- Bearing between a light four-wheel truck and the fixed pin that it hangs on, under a camera dolly. The truck follows a rail by its own weight, 7 N.
- Datum: underside of the truck's floor, up positive. The floor is aluminium, 7.6 mm thick, with a reamed 16 mm hole.
- The pin is a steel shoulder screw, 10 mm in diameter, from 15.6 mm down to -4.4 mm. Below that is its 16 mm head.
- Above the truck, a post with its face at 9.6 mm has a pocket 18 mm wide that ends at 15.6 mm.
- The truck must turn freely, slide 2 mm up and at least 1 mm down, and rock enough to follow 2.5 mm of sideways error each way at the rail's centre, 32.9 mm below the datum.
- No grease near the rails.
- 300 a year.

A plain bush would let the truck turn and slide but not rock. So only a 2 mm land at the top bears on the pin, with a 10.2 mm bore. Below it the bore flares to 12 mm at the lower face. Over the bush's 16 mm length the pin can tilt by about (11.1 - 10) / 16 = 0.07 rad, or 4°. The land sits 45 mm above the rail's centre, so that is worth about 3 mm there.

The land is high so that the truck tilts less for the same error: the bush stands 5.4 mm above the truck's floor, inside the post's pocket, and still clears the pocket's end by 0.6 mm when the truck is fully up. The 22 mm flange is 3 mm thick, which leaves 1.4 mm of drop before it rests on the pin's head.

Acetal runs dry on steel. It is turned from bar, as stock bushes have straight bores, and is 0.08 mm oversize for its press fit.

The part in CadQuery (millimetres):

```python
"""Guide bush. Only the land at its far end bears on the kingpin, so that the outer truck can rock as well as turn and slide.

Drawn upside down: z = 0 is the underside of the truck's floor, and z points down."""

import cadquery as cq

LEAD_IN = 0.5
GUIDE_BUSH = (10.2, 16, 16, 22, 3)
GUIDE_LAND, GUIDE_MOUTH, GUIDE_PRESS = 2, 12, 0.08  # the guide bush's bore flares from a short land to its flange


def half_section(*points):
    """The (radius, z) outline of a round piece."""
    return cq.Workplane("XZ").polyline(points).close()


bore, outside, length, flange, thick = GUIDE_BUSH
seat, end = (outside + GUIDE_PRESS) / 2, thick - length
bush = half_section((GUIDE_MOUTH / 2, thick), (flange / 2, thick), (flange / 2, 0), (seat, 0), (seat, end + 2 * LEAD_IN),
                    (seat - LEAD_IN, end), (bore / 2, end), (bore / 2, end + GUIDE_LAND)).revolve(360, (0, 0, 0), (0, 1, 0))

result = bush
```
